This terminal joins a furnace's heater lead to its supply wire. It sits on a ceramic bar, whose face is z = 0; x runs across the bar, which is 30 mm wide.
- An M3 screw comes up through the bar at x = 0 and reaches 5 mm above it.
- The lead, a stiff 2 mm FeCrAl wire, comes up at x = −7 and ends at z = 10.
- The supply wire has an M4 ring lug and arrives from the +x side.
- Two ceramic cheeks, 11 mm apart and 5 mm high, stand either side of it in y.
- It carries 6.8 A at up to about 230 °C.
- Lead and lug must come off separately, years later.
- 1,200 a year.

Brass would creep and tarnish over years at 230 °C, so the clamp is 304 stainless, milled from bar to 30 × 10 × 10 mm. That is as long as the ceramic bar is wide, and leaves 1 mm between the cheeks, which stop it from turning.

Each joint has its own thread. The lead goes up a 2.2 mm hole, and an M4 set screw from the −x end presses on it. The tap drill stops 9.1 mm deep, just at the far wall of the lead's hole; any deeper and the wire would be pushed into a void instead of against solid metal. The lug has an M4 thread, 8 mm deep, in the other end.

The M3 thread runs right through the middle, with 4 mm or more of steel to its neighbours. The M4 tap leaves burrs inside the lead's hole, where the wire has only 0.2 mm of play, so the 2.2 mm drill goes through once more after tapping. Tumbling takes off the outer burrs, and the block is then passivated.

The part in CadQuery (millimetres):

```python
"""Lead clamp."""

import cadquery as cq

SIDES = (-1, 1)
M3 = (3, 0.5)
M4 = (4, 0.7)
LEAD_CLAMP = (30, 10, 10)
LEAD_OFF = 7
LEAD_HOLE = 2.2
LEAD_TAPS = ((8.05, 9.1), (8, 9.5))


def core_hole(thread):
    """The tap drill, in its steps of 0.05."""
    return round(20 * (thread[0] - thread[1])) / 20


def tapped(body, side, thread, deep, bottom):
    """A tapped hole into the end of the clamp on the given side."""
    end = cq.Workplane("YZ", origin=(side * LEAD_CLAMP[0] / 2, 0, LEAD_CLAMP[2] / 2))
    body = body.cut(end.circle(thread[0] / 2).extrude(-side * deep))
    return body.cut(end.circle(core_hole(thread) / 2).extrude(-side * bottom))


part = (
    cq.Workplane("XY")
    .box(*LEAD_CLAMP, centered=(True, True, False))
    .faces(">Z")
    .workplane()
    .pushPoints([(-LEAD_OFF, 0)])
    .hole(LEAD_HOLE)
    .pushPoints([(0, 0)])
    .hole(M3[0])
)
for side, depths in zip(SIDES, LEAD_TAPS):
    part = tapped(part, side, M4, *depths)

result = part
```
